The rotating lower end of a drone's outrunner motor: it joins magnet ring, shaft and propeller. Datum: shaft axis, z up from the face on which the propeller hub seats.

- Magnet ring: 79 mm bore, 82 mm outside, bonded, its lower end at z 2. The magnets inside it begin at z 6.5.
- Shaft: ground to 10.03 mm, pressed in from above. Its 12.5 mm collar rests at z 5.5.
- Propeller hub: 3 mm thick, 17.6 mm centring bore, two M4 screws at radius 16 that reach z 5. A quarter turn from the screws, at radius 20, two bosses 10 mm across rise to z 1, and the 9 mm heads of the blade screws on them to z 3.5.
- Stationary parts above: coils from radius 27 to 35 down to z 4.1; stator, 75 mm across, and bearing tube, 26.5 mm across, down to z 6.5.

It turns at up to 3,900 rpm with 61 N of thrust upward and 2.2 N m. The windings need air. Rain and dust reach it. 40,000 a year.

Thrust pushes the propeller hub up against the bell's centre, and the shaft's collar takes it there. So the press fit carries torque, not thrust, and the arms out to the magnets carry only torque and magnetic pull.

That allows a thin web, 2.5 mm, which stays 1.6 mm below the coils. Six windows leave spokes about 6 mm wide and let air through to the windings. Two opposite ones also take the propeller hub's bosses and the blade screws' heads, 1.5 mm clear of the web. At this volume I die-cast it in A380. Shaft bore and magnet seat are then turned in one chucking, so that the magnets run true to the shaft. The seat is 78.94 mm across, with 0.06 mm for the bond.

The hub is 17.5 mm across. It stands 3 mm below the face to centre the propeller, which gives the shaft 8.5 mm of seat. Two posts on opposite spokes carry the M4 threads. They end at z 5.5, 1 mm under the bearing tube. Paint covers the rest, except the threads, the collar's seat, and the face and hub that seat and centre the propeller. These are masked: the centring has only 0.1 mm of play across, which a coat of 0.05 mm would fill.

The part in CadQuery (millimetres):

```python
"""Motor bell. z = 0 lies 31.5 mm above the face on which the propeller hub seats."""

import cadquery as cq

LEAD_IN = 0.4  # chamfer of a seat
MOTOR_D = 82
SHAFT_D = 10
BEARING_BOTTOM = -25
RING_BORE = 79
BELL_FACE = -31.5
BELL_HUB_D = 17.5
BELL_HUB_END = -34.5
HUB_SCREW_R = 16
HUB_SCREW_D = 4

RING_SEAT_D = RING_BORE - 0.06
BELL_HOLES = [(0, s * HUB_SCREW_R) for s in (1, -1)]
RING_BOTTOM, BELL_SPIGOT_TOP, BELL_HUB_TOP = BELL_FACE + 2, BELL_FACE + 4.5, BEARING_BOTTOM - 1

r, web, spigot, hub, bore = MOTOR_D / 2, BELL_FACE + 2.5, RING_SEAT_D / 2, BELL_HUB_D / 2, SHAFT_D / 2

# Hub, web and magnet ring's seat, as (radius, z) corners
bell = (
    cq.Workplane("XZ")
    .polyline([
        (bore, BELL_HUB_END),
        (hub - 0.1, BELL_HUB_END),
        (hub, BELL_FACE),
        (r - 0.5, BELL_FACE),
        (r, BELL_FACE + 0.5),
        (r, RING_BOTTOM),
        (spigot, RING_BOTTOM),
        (spigot, BELL_SPIGOT_TOP - LEAD_IN),
        (spigot - LEAD_IN, BELL_SPIGOT_TOP),
        (spigot - 1.8, BELL_SPIGOT_TOP),
        (spigot - 2, web),
        (hub, web),
        (hub - 0.2, BELL_HUB_TOP),
        (bore + LEAD_IN, BELL_HUB_TOP),
        (bore, BELL_HUB_TOP - LEAD_IN),
    ])
    .close()
    .revolve(360, (0, 0), (0, 1))
)

# Windows between the spokes, widening upward
outline = (
    cq.Sketch()
    .polygon([(13.5, -4.5), (32, -15), (35.5, 0), (32, 15), (13.5, 4.5), (13.5, -4.5)])
    .vertices(">X").fillet(20).reset()
    .vertices(">Y or <Y").fillet(3).reset()
    .vertices("<X").fillet(2).reset()
)
window = (
    cq.Workplane("XY", origin=(0, 0, BELL_FACE - 1))
    .placeSketch(outline)
    .extrude(web + 1 - (BELL_FACE - 1), taper=-2)
)
for a in range(0, 360, 60):
    bell = bell.cut(window.rotate((0, 0, 0), (0, 0, 1), a))

# Bosses of the hub screws
bosses = (
    cq.Workplane("XY", origin=(0, 0, BELL_FACE))
    .pushPoints(BELL_HOLES)
    .circle(8.6 / 2)
    .extrude(BELL_HUB_TOP - BELL_FACE, taper=2)
)
bell = bell.union(bosses)

# Threads at the major diameter, right through the bosses
threads = (
    cq.Workplane("XY", origin=(0, 0, BELL_FACE))
    .pushPoints(BELL_HOLES)
    .circle(HUB_SCREW_D / 2)
    .extrude(8)
)
result = bell.cut(threads)
```
